A spring-loaded roller presses up against a greenhouse rail to give a robot's driven wheel its grip. Design the holder that carries its springs. Datum: the middle of the roller's axle; "behind" is toward the bogie.

- Roller: 34 mm across, 32 wide. The axle's round middle, 10 mm thick, is 36 long; outside it the axle is flat, 6 thick, to 64 overall.
- Two guide screws stand 25 either side: 5 mm shoulder 20 long, thread M4 × 6.
- A spring of 9 mm outside surrounds each, 11.5 long as fitted under the flat end.
- The axle rises 2.5 and sinks 1.5, where the holder stops it. Each spring then pushes with 47 N.
- The bogie offers an upright face 26 behind, from 7 to 15 below, with two M4 threads 22 apart at 11 below.
- A plate passes 22 below.
- Water must not stand in it. Five a year.

The load is small but the room is tight, so I make a U-shaped fork from one block of 6061, 64 mm wide and 16 high. Its underside is 20.5 mm below the axle, 1.5 mm clear of the plate.

The gap is 37 mm, which leaves the axle's 36 mm round middle 0.5 mm a side; at 36 the axle's shoulders could land on the arms. The top lies 4.5 mm below the axle's centre, so the flat ends touch down after 1.5 mm.

Each spring sits in a 10 mm pocket that is open at the front and drains. Under it, 6 mm of metal takes the guide screw's thread.

The back wall is 5 mm thick. The full 95 N at 26 mm tips the fork about the lower edge of the bogie's face, 4 mm under the screws: 95 × 26 / 4 / 2 = 309 N each, easy for M4. Corners of 3.5 mm radius leave flat metal under the screw heads.

The model, in CadQuery:

```python
"""Roller fork."""

import cadquery as cq

SIDES = (-1, 1)
CLEAR = {2.5: 2.9, 3: 3.4, 4: 4.5, 5: 5.5, 6: 6.6, 8: 9}
BEARING_FLANGE_T = 1.5
LARGE_WASHER = (24, 8.4, 2)  # ISO 7093 M8
SHOULDER_L = 20
SHOULDER_THREAD = 6
SHIM_T = 1
BOX_Z = 263.1
BOX_H = 112
CARRIER_T = 8
CARRIER_GAP = 25
CARRIER_Z = BOX_Z + BOX_H + CARRIER_GAP
SWIVEL_PLAY = 0.5
BASE_W = 28
BASE_T = 8
UPPER_BEARING_Z = CARRIER_Z + CARRIER_T + SWIVEL_PLAY + BEARING_FLANGE_T  # its top
BASE_Z = UPPER_BEARING_Z + SHIM_T + 2 * LARGE_WASHER[2]
RAIL_Z = BOX_Z + 196
ROLLER_Y = 40
ROLLER_DROP = 29
ROLLER_AXLE_T = 6
ROLLER_UP = 2.5
ROLLER_DOWN = 1.5
GUIDE_X = 25
FORK_W, FORK_GAP, FORK_BACK, FORK_NOSE, FORK_POCKET, FORK_SCREWS, FORK_R = 64, 37, 5, 6, 10, 22, 3.5
FORK_FACE, FORK_TOP, FORK_SCREW_Z = ROLLER_Y - BASE_W / 2, -ROLLER_AXLE_T / 2 - ROLLER_DOWN, BASE_Z + BASE_T / 2 - RAIL_Z + ROLLER_DROP
SPRING_L = SHOULDER_L - ROLLER_AXLE_T - ROLLER_UP
SPRING_Z = -ROLLER_AXLE_T / 2 - SPRING_L
FORK_LOW = SPRING_Z - SHOULDER_THREAD


def fork_body():
    gap = (
        cq.Workplane("XY", origin=(0, 0, FORK_LOW))
        .rect(FORK_GAP, 2 * (FORK_FACE - FORK_BACK))
        .extrude(FORK_TOP - FORK_LOW)
        .edges("|Z")
        .fillet(FORK_R)
    )
    return (
        cq.Workplane("XY", origin=(0, (FORK_FACE - FORK_NOSE) / 2, FORK_LOW))
        .rect(FORK_W, FORK_NOSE + FORK_FACE)
        .extrude(FORK_TOP - FORK_LOW)
        .cut(gap)
    )


def fork_pockets():
    """For the springs; open at the front, so that they drain."""
    return (
        cq.Workplane("XY", origin=(0, 0, SPRING_Z))
        .pushPoints([(side * GUIDE_X, -FORK_NOSE) for side in SIDES])
        .slot2D(2 * FORK_NOSE + FORK_POCKET, FORK_POCKET, 90)
        .extrude(SPRING_L)
    )


fork = (
    fork_body()
    .cut(fork_pockets())
    .copyWorkplane(cq.Workplane("XY", origin=(0, 0, FORK_TOP)))
    .pushPoints([(side * GUIDE_X, 0) for side in SIDES])
    .hole(4)
    .copyWorkplane(cq.Workplane("ZX", origin=(0, FORK_FACE, FORK_SCREW_Z)))
    .pushPoints([(0, side * FORK_SCREWS / 2) for side in SIDES])
    .hole(CLEAR[4], FORK_BACK + 1)
)

result = fork
```
